- Turns a robotic thumb about its root, and carries the magnet by which an encoder reads that swing.
- Datum: the gearmotor's front face. Its 3 mm D-shaft, flat 1 mm from the axis, ends at 9.3 mm; a round boss on the face is 0.7 mm high.
- Mating gear: 14 teeth, module 1, pressure angle 25 degrees, 7 mm wide from 1.5 to 8.5 mm, axis 13 mm away.
- Magnet: 6 mm across, 2.5 mm thick, on the shaft's axis. The encoder chip's face is at 12.6 mm and wants a gap near 0.8 mm.
- Torque: at most 0.18 N m, at up to 100 rpm, both ways.
- Dry and unlubricated. 10 a year.

A 13 mm centre distance with a 14-tooth gear of module 1 leaves 12 teeth. At 25 degrees, undercut starts below 2 / sin² 25° = 11.2 teeth, so the roots stay whole.

The tooth force is 184 / 6 = 31 N. Over a 7 mm face, with a form factor near 0.3, that is about 15 MPa, which sintered PA12 bears. I print it with the axis upright, so that each tooth's profile lies within the layers. The teeth are slightly thinned for backlash, since printed flanks are rough.

The D-bore has 0.05 mm of play a side for glue, and the flat carries the torque. An 8.4 mm hub continues past the teeth to 11.8 mm. Its end pocket, 6.15 mm wide and 2.5 mm deep, starts where the shaft ends, so the magnet sits flush, 0.8 mm from the chip. Gear and magnet in one piece leave no play between pinion and reading; the backlash to the thumb's gear remains unseen.

CAD program (CadQuery, mm):

```python
"""Thumb pinion. On the gearmotor's D-shaft; its hub carries the encoder's magnet.
Z = 0 is the middle of the teeth, 5 mm in front of the gearmotor's face; Z points toward the gearmotor."""

import math
import cadquery as cq

GLUE_PLAY = 0.15
SHAFT_D = 3
SHAFT_FLAT = 1
SHAFT_LONG = 9.3
MAGNET_D = 6
MAGNET_THICK = 2.5
CUP_D = 8.4
MODULE, PINION_TEETH, SECTOR_TEETH, PRESSURE_ANGLE, BACKLASH, GEAR_FACE = 1, 12, 14, 25, 0.25, 7
CENTRES, MOTOR_SINK, THUMB_MOTOR_Z = MODULE * (PINION_TEETH + SECTOR_TEETH) / 2, 5.7, 5
MOTOR_ASIDE = math.sqrt(CENTRES**2 - MOTOR_SINK**2)


def d_shape(plane, play):
    """The gearmotor's D-shaft, with its flat toward +X."""
    r, flat = SHAFT_D / 2 + play, SHAFT_FLAT + play
    h = math.sqrt(r**2 - flat**2)
    return plane.moveTo(flat, h).threePointArc((-r, 0), (flat, -h)).close()


def gear(teeth, turn):
    """Involute spur teeth; the first points along turn."""
    pitch = MODULE * teeth / 2
    base, tip, root = pitch * math.cos(math.radians(PRESSURE_ANGLE)), pitch + 0.9 * MODULE, pitch - 1.2 * MODULE

    def involute(r):
        a = math.acos(base / r)
        return math.degrees(math.tan(a) - a)

    def half(r):
        return math.degrees((math.pi * MODULE - BACKLASH) / 4 / pitch) + involute(pitch) - involute(max(r, base))

    def spot(r, a):
        return (r * math.cos(math.radians(a)), r * math.sin(math.radians(a)))

    radii = [base + (tip - base) * f for f in (0, 0.2, 0.55, 1)]
    outline = cq.Workplane("XY").moveTo(*spot(root, turn - half(base)))
    for a in (turn + k * 360 / teeth for k in range(teeth)):
        outline = (
            outline.lineTo(*spot(base, a - half(base)))
            .spline([spot(r, a - half(r)) for r in radii[1:]], includeCurrent=True)
            .threePointArc(spot(tip, a), spot(tip, a + half(tip)))
            .spline([spot(r, a + half(r)) for r in radii[-2::-1]], includeCurrent=True)
            .lineTo(*spot(root, a + half(base)))
            .threePointArc(spot(root, a + 180 / teeth), spot(root, a + 360 / teeth - half(base)))
        )
    return outline.close()


MESH = math.degrees(math.atan2(MOTOR_ASIDE, -MOTOR_SINK))  # the way from the swing axis to the motor

end = THUMB_MOTOR_Z - SHAFT_LONG - MAGNET_THICK
hub_end = cq.Workplane("XY", origin=(0, 0, end))

teeth = gear(PINION_TEETH, MESH + 180 + 180 / PINION_TEETH).extrude(GEAR_FACE / 2).mirror("XY", union=True)
hub = cq.Workplane("XY").circle(CUP_D / 2).extrude(end)
shaft = d_shape(hub_end, 0.05).extrude(MAGNET_THICK + SHAFT_LONG)
magnet = cq.Workplane("XY", origin=(0, 0, end)).circle((MAGNET_D + GLUE_PLAY) / 2).extrude(MAGNET_THICK)

result = teeth.union(hub).cut(shaft).cut(magnet)
```
